Core of one brush roller in a pool cleaner: it carries a soft brush mat and turns it.

Lengths are along the axle from the machine's centre plane.
- Outer end, at 198: a pulley plugs in with six splines, 3 wide, on a 16 core and 21 over their tips, 13.5 long, with a 0.8 radius at their root. Its track runs from 199.5 and needs a guiding edge on this side.
- Inner end, at 6.5: a bearing bush enters with a 65 spigot, 6 deep, and two opposite hooks, 6 wide, that catch at 17.5 and end at 20.5.
- A 10 mm axle runs through.
- The mat has a 67.5 bore, stretches on, and lies from 6.7 to 194.8. Ten 3.6 studs button in beside its seam, 4.2 either side, at 30, 67, 104, 141 and 178. Opposite the seam it has a groove 3.2 wide and 1.85 deep.
- A jam puts 7.2 N m through it.
- 80,000 a year.

Torque comes in at one end and leaves all along the mat, so the tube needs a strong socket and a positive grip on the brush. ABS, injection moulded, is enough: 7.2 N m shears a wall of 2 with about 0.5 MPa.

The outside is 69, so the mat sits stretched. A rib 3 wide and 1 high sits in the mat's groove and drives it, and the studs only hold the seam shut.

Two cores meet at a web 181.5 from the centre plane. The long one comes from the inner end, and its draft thickens the wall from 2 to about 3.5. The short one leaves the splined socket, tied to the tube by six ribs. The stud holes and the hooks' windows all face the opening of the mould's halves, so they need no further slides.

At the outer end the tube grows to a 76 flange. It stops the mat on one side and guides the track on the other.

CAD program (build123d, mm):

```python
"""Roller tube."""

import math
from functools import cache
from build123d import *

WALL, THICK = 2.5, 3  # the web and the tube's wall at the outer end; the flange
DRAFT = 0.6
COVE, ROOT = WALL / 2, 0.8  # radii of the inside corners between walls, and at the roots of ribs
AXLE_D = 10
AXLE_HUB = 16
TUBE_D, TUBE_FROM, TUBE_TO, FLANGE_D = 69, 6.5, 198, 76
TUBE_WEB, TUBE_SEAT, KEY_W, KEY_H = 181.5, 6, 3, 1
SPLINES, SPLINE_W, SPLINE_D = 6, 3, 21
BRUSH_STUDS = [(s * 4.2, 30 + 37 * k) for s in (-1, 1) for k in range(5)]
HOOK_W = 6
HOOK_Z = 17.5
HOOK_HEAD = 3
STUD_D = 3.6
Z = (0, 0, 1)


def slope(degrees=DRAFT):
    return math.tan(math.radians(degrees))


def turned(profile, at=(0, 0, 0), along=Z):
    """A round body from its (radius, height) corners."""
    face = Face(Wire.make_polygon([(r, 0, h) for r, h in profile]))
    return Plane(at, z_dir=along) * Solid.revolve(face, 360, Axis.Z)


def rod(d, start, end, at=(0, 0, 0), along=Z, draft=0):
    """A pin, boss or hole that is d across at start and narrows by the draft toward end."""
    return turned([(0, start), (d / 2, start), (d / 2 - abs(end - start) * slope(draft), end), (0, end)], at, along)


def raised(face, start, end, draft=DRAFT, plane=Plane.XY):
    """A flat outline drawn from start to end along the plane's normal, narrowing by the draft."""
    face, way = face if face.normal_at().Z > 0 else -face, (0, 0, abs(end - start))
    body = Solid.extrude_taper(face, way, draft) if draft else Solid.extrude(face, way)
    return plane * (Pos(0, 0, start) * (body if end > start else body.mirror(Plane.XY)))


def outline(points, r=0):
    face = Face(Wire.make_polygon([(*p, 0) for p in points]))
    return face.fillet_2d(r, face.vertices()) if r else face


def pad(x0, x1, y0, y1, start, end, r=0, draft=DRAFT, plane=Plane.XY):
    """A block with round corners that has these sizes at start and narrows toward end."""
    return raised(outline([(x0, y0), (x1, y0), (x1, y1), (x0, y1)], r), start, end, draft, plane)


def level(shape, *heights):
    """The edges that lie flat at those heights."""
    return shape.edges().filter_by(lambda e: any(all(abs(e.position_at(t).Z - z) < 0.005 for t in (0, 0.4, 1)) for z in heights))


def both_ends(*shapes):
    return [*shapes, *(s.rotate(Axis.Z, 180) for s in shapes)]


def around(shape, count, start=0):
    return [shape.rotate(Axis.Z, start + 360 * k / count) for k in range(count)]


def tube_key(grow):
    """The rib that turns the brush, opposite its seam."""
    return pad(-KEY_W / 2 - grow, KEY_W / 2 + grow, TUBE_FROM + 18 - 190 * grow, TUBE_TO - 2 + 90 * grow, TUBE_D / 2 - 1, TUBE_D / 2 + KEY_H + grow, draft=3, plane=Plane.XZ).rotate(Axis.Z, 180)


def tube_bore(z):
    """The inner radius of the tube at that place."""
    return TUBE_D / 2 - 2 - (z - TUBE_FROM - TUBE_SEAT) * slope(0.5)


def stud_holes():
    """The holes in the tube that the brush's edges button into."""
    return [rod(STUD_D + 0.1, TUBE_D / 2 + 1, tube_bore(z) - 1, (x, 0, z), (0, -1, 0)) for x, z in BRUSH_STUDS]


def spline(grow, start, end):
    key = pad(-SPLINE_D / 2 - grow, SPLINE_D / 2 + grow, -SPLINE_W / 2 - grow, SPLINE_W / 2 + grow, start, end, draft=0.5)
    return rod(AXLE_HUB + 2 * grow, start, end, draft=0.5).fuse(*(key.rotate(Axis.Z, 360 * k / SPLINES) for k in range(SPLINES // 2)))


def tube_cores():
    """The long room in the tube, and the short one round its splined socket."""
    r = TUBE_D / 2 - 2
    long = turned([(0, 0), (r, 0), (r, TUBE_FROM + TUBE_SEAT), (tube_bore(TUBE_WEB), TUBE_WEB), (0, TUBE_WEB)])
    with BuildPart() as short:
        add(rod(TUBE_D - 2 * WALL, TUBE_TO + 1, TUBE_WEB + WALL, draft=1))
        add(rod(SPLINE_D + 4.4, TUBE_WEB, TUBE_TO, draft=DRAFT), mode=Mode.SUBTRACT)
        add(around(pad(11, 34, -1, 1, TUBE_WEB, TUBE_TO - 1), SPLINES, 30), mode=Mode.SUBTRACT)
        fillet(level(short, TUBE_WEB + WALL), ROOT)
        add([spline(0, TUBE_TO, TUBE_WEB + WALL), rod(AXLE_D + 2, TUBE_WEB, TUBE_TO)])
        add(spline(ROOT + 0.1, TUBE_TO, TUBE_TO - ROOT - 0.1))  # room for the round root of the pulley's splines
    return long.fillet(COVE, level(long, TUBE_WEB)), short.part


def hook_windows():
    """The windows in the tube that the bush's hooks catch in."""
    return both_ends(pad(-HOOK_W / 2 - 0.3, HOOK_W / 2 + 0.3, HOOK_Z - 0.1, HOOK_Z + HOOK_HEAD + 0.3, TUBE_D / 2 - 3, TUBE_D / 2 + 1, draft=-1, plane=Plane.XZ))


@cache
def make_roller_tube():
    with BuildPart() as tube:
        add(turned([(0, TUBE_FROM), (TUBE_D / 2, TUBE_FROM), (TUBE_D / 2, TUBE_TO - THICK), (FLANGE_D / 2, TUBE_TO - THICK + 0.5), (FLANGE_D / 2, TUBE_TO), (0, TUBE_TO)]))
        add(tube_key(0))
        add(tube_cores(), mode=Mode.SUBTRACT)
        add(hook_windows() + stud_holes(), mode=Mode.SUBTRACT)
    return tube.part


result = make_roller_tube()
```
